Top and rear shell of a round cleaning robot; it also covers the battery electronics. Origin: floor under its centre, x right, y ahead, in mm.

- Chassis posts end at z 65: (±64.5, 110), (71.5, 18), (−89, 16), (±141.5, −7.5), (±122, −80). Screws come from below. Behind, the chassis floor has radius 155.2 up to z 19.5, inside the shell.
- Scanner head, 58 across and 60.6 at its skirt, goes in from below through the deck and turns at (0, 60). Its base hangs at z 69.5 on 5.6 thick posts of a guard above: (14, 98.5), (−38.5, 74), (−14, 21.5), (38.5, 46).
- Key board, top at z 71.6: screws (53.4, 65.3), (107.4, 65.3). Its switches and lamps work through the deck with a keypad round (80.4, 65.3): keys 44 × 20, on a flange 50 × 26 that lies at z 76.5.
- Lid, 294 across, rests at z 76.5. Hooks catch at z 69.5: (±45, 130), (±130, 10), (±130, −55).
- Box, 225 wide, top z 72.5 (rear face 72.7), leaves backward. Its latch catches the rear wall above z 73.
- Bumper's end slants from y −21.5 at z 18 to 0.5 at z 76, and moves back 3.5. Ahead, its inner wall has radius 155 round (0, 1), under a lip at z 76.8.
- Blower exhausts rightward from (94, −57), z 57, through 15 × 16.
- Lifting: 32 N.
- Within radius 175, z 17 to 85.
- 50,000 yearly.

One moulding joins deck and shell, so scanner, keys and lid take their places from a single piece. It covers battery electronics, hence flame-retardant PC-ABS.

The deck is 2 mm thick at z 74.5 to 76.5, and the shell 2.5 mm, tapered 1° so that it leaves the mould. Eight bosses reach down to the chassis posts and take screws from below, which keeps the top clean. The scanner's four seats are sleeves: the guard's posts pass through, and one screw each clamps guard, frame and base.

Behind, an opening up to z 73 lets the box out; the wall above it is the latch's catch. Four sloped pads under the deck stop 0.3 mm above the box and keep it down.

The shell's slanted ends run about 10 mm behind the bumper's, well beyond its 3.5 mm travel. Six slots in the right flank give roughly 630 mm², against 240 mm² at the blower's outlet. Slides form the slots and the box opening.

The model, in CadQuery:

```python
"""Upper frame."""

import math
import cadquery as cq

WALL = 2.5
DRAFT, RIB_DRAFT = 1.0, 0.6
COVE = 1.2
RIB_COVE = 0.6
PLAY = 0.3
SIDES = (1, -1)  # right, left
PILOT = 2.05
BOSS = 5.6
SMALL_PILOT = 1.7
SMALL_BOSS = 4.6
EDGE_Z = 17
TOWERS = [(64.5, 110), (-64.5, 110), (71.5, 18), (-89, 16), (141.5, -7.5), (-141.5, -7.5), (122, -80), (-122, -80)]
TOWER_Z = 65
SHELL_R, DECK_R = 158, 152
DECK_Z = 74.5
DECK_TOP = 76.5
RIM_TOP = 78.5
LID_R = 147
SHELL_END = (-31.5, -9)  # y of the shell's slanted ends, below and above
VENTS, VENT_Z, VENT_PITCH, VENT_HIGH, VENT_Y = 6, 35, 6.2, 2.6, (-78, -37)
CLIPS, CLIP_R, CLIP_Z = [(0, -45), (0, 45), (90, -10), (90, 55), (270, 10), (270, -55)], 130, 69.5
KEYS_AT, KEYS_SIZE = (80.4, 65.3), (44, 20)
KEY_BOARD_Z = 70
KEY_SCREWS = [(-27, 0), (27, 0)]
BOARD_T = 1.6
LIDAR_AT, LIDAR_TURN = (0, 60), 205
LIDAR_EAR_R = 41
LIDAR_EAR_Z = 69.5
HEAD_D = 58
BAY_X = 109
BOX_TOP = 70
BAY_TOP = 73
FILTER_AT = (38, -98)


def step_from(point, length, angle):
    return point[0] + length * math.cos(math.radians(angle)), point[1] + length * math.sin(math.radians(angle))


def both_sides(points):
    return [(side * x, y) for side in SIDES for x, y in points]


def slope(angle):
    return math.tan(math.radians(angle))


def level(z):
    return cq.Workplane("XY", origin=(0, 0, z))


def cones(d, start, end, draft, places):
    """Round pegs, true to size at start; they narrow on the way to end by the draft."""
    height = abs(end - start)
    cone = cq.Solid.makeCone(d / 2, d / 2 - height * slope(draft), height, cq.Vector(0, 0, start), cq.Vector(0, 0, end - start))
    return cq.Workplane("XY").pushPoints(places).eachpoint(lambda loc: cone.moved(loc), True)


def screw_posts(body, places, foot, top, depth=9, boss=BOSS, pilot=PILOT):
    way = math.copysign(1, top - foot)
    return (
        body.union(cones(boss + 2 * abs(top - foot) * slope(RIB_DRAFT), foot, top, RIB_DRAFT, places))
        .cut(cones(pilot + 0.08, top, top - way * depth, RIB_DRAFT, places))
        .cut(cones(pilot + 0.08 + 2 * 0.3, top, top - way * 0.4, 45, places))
    )


def shell_radius(z):
    return SHELL_R - (z - EDGE_Z) * slope(DRAFT)


def behind(end, foot):
    """All that lies behind the slanted gap's edge."""
    return (
        cq.Workplane("YZ")
        .polyline([(end[0], 0), (end[0], foot + 2), (end[1], DECK_TOP - 0.5), (end[1], 100), (-200, 100), (-200, 0)])
        .close()
        .extrude(200, both=True)
    )


def vents():
    """Exhaust slots in the right flank; their ends follow the slanted gap."""
    lean = (SHELL_END[1] - SHELL_END[0]) / (RIM_TOP - EDGE_Z)
    places = [(sum(VENT_Y) / 2 + lean * k * VENT_PITCH, VENT_Z + k * VENT_PITCH) for k in range(VENTS)]
    return (
        cq.Workplane("YZ", origin=(SHELL_R + 2, 0, 0))
        .pushPoints(places)
        .slot2D(VENT_Y[1] - VENT_Y[0], VENT_HIGH + 0.3)
        .extrude(128 - (SHELL_R + 2), taper=0.5)
    )


def bay_opening():
    return level(EDGE_Z - 1).center(0, -145).rect(2 * BAY_X + 9, 110).extrude(BAY_TOP - EDGE_Z + 1, taper=RIB_DRAFT)


lidar_ears = [step_from(LIDAR_AT, LIDAR_EAR_R, LIDAR_TURN + 45 + 90 * k) for k in range(4)]
key_screws = [(KEYS_AT[0] + x, KEYS_AT[1] + y) for x, y in KEY_SCREWS]
DECK_T = DECK_TOP - DECK_Z

# Rear shell with its raised rim, and the deck
rim_corner = (shell_radius(RIM_TOP), RIM_TOP)
cove_corner = (shell_radius(DECK_TOP) - WALL, DECK_TOP - 0.5)
profile = (
    cq.Sketch()
    .polygon([
        (SHELL_R, EDGE_Z),
        rim_corner,
        (LID_R + PLAY, RIM_TOP),
        (LID_R + PLAY, DECK_Z + 0.5),
        (LID_R + 2.3, DECK_Z + 0.5),
        (LID_R + 2.3, DECK_TOP - 0.5),
        cove_corner,
        (SHELL_R - WALL, EDGE_Z),
        (SHELL_R, EDGE_Z),
    ])
    .vertices(cq.selectors.NearestToPointSelector((*rim_corner, 0)))
    .fillet(3)
    .reset()
    .vertices(cq.selectors.NearestToPointSelector((*cove_corner, 0)))
    .fillet(COVE)
    .reset()
)
shell = (
    cq.Workplane("XZ")
    .placeSketch(profile)
    .revolve(360, (0, 0, 0), (0, 1, 0))
    .intersect(behind(SHELL_END, EDGE_Z))
)
deck = (
    level(DECK_Z)
    .circle(DECK_R)
    .extrude(DECK_T)
    .intersect(cq.Workplane("XY", origin=(0, SHELL_END[1] - 3, 0)).box(400, 212, 100, centered=(True, False, False)))
    .union(level(DECK_Z).circle(LID_R + 2.3).extrude(DECK_T))
)
frame = shell.union(deck).cut(bay_opening()).cut(vents())

# Bosses and openings
frame = screw_posts(frame, TOWERS, DECK_Z, TOWER_Z, 9.5)
frame = screw_posts(frame, key_screws, DECK_Z, KEY_BOARD_Z + BOARD_T, 5, SMALL_BOSS, SMALL_PILOT)
frame = frame.union(cones(9.2, DECK_Z, LIDAR_EAR_Z, DRAFT, lidar_ears))
frame = (
    frame.edges("%CIRCLE")
    .filter(
        lambda e: abs(e.Center().z - DECK_Z) < 0.001
        and e.radius() < BOSS
        and math.hypot(e.Center().x, e.Center().y) < LID_R - 2
    )
    .fillet(RIB_COVE)
)
runners = both_sides([(BAY_X + 1.5, -86)]) + [(FILTER_AT[0] + side * 25, -95) for side in SIDES]  # keep the box and its filter cover down
frame = (
    frame.union(level(DECK_Z).pushPoints(runners).rect(3.4, 26).extrude(BOX_TOP + WALL + PLAY - DECK_Z, taper=30))
    .cut(cones(BOSS + 0.6, DECK_TOP, LIDAR_EAR_Z, DRAFT, lidar_ears))
    .cut(level(DECK_Z).center(*LIDAR_AT).circle(HEAD_D / 2 + 2).extrude(DECK_T))
    .cut(level(DECK_Z).center(*KEYS_AT).rect(KEYS_SIZE[0] - 2, KEYS_SIZE[1] - 1).extrude(DECK_T).edges("|Z").fillet(8))
)
for bearing, along in CLIPS:
    clip = level(DECK_Z + 0.5).center(along, CLIP_R + 1).rect(11, 1.8).extrude(CLIP_Z - DECK_Z - 0.5, taper=RIB_DRAFT)
    slot = level(DECK_Z).center(along, CLIP_R - 1).rect(9, 3.6).extrude(DECK_T)
    frame = frame.union(clip.rotate((0, 0, 0), (0, 0, 1), -bearing)).cut(slot.rotate((0, 0, 0), (0, 0, 1), -bearing))

result = frame
```
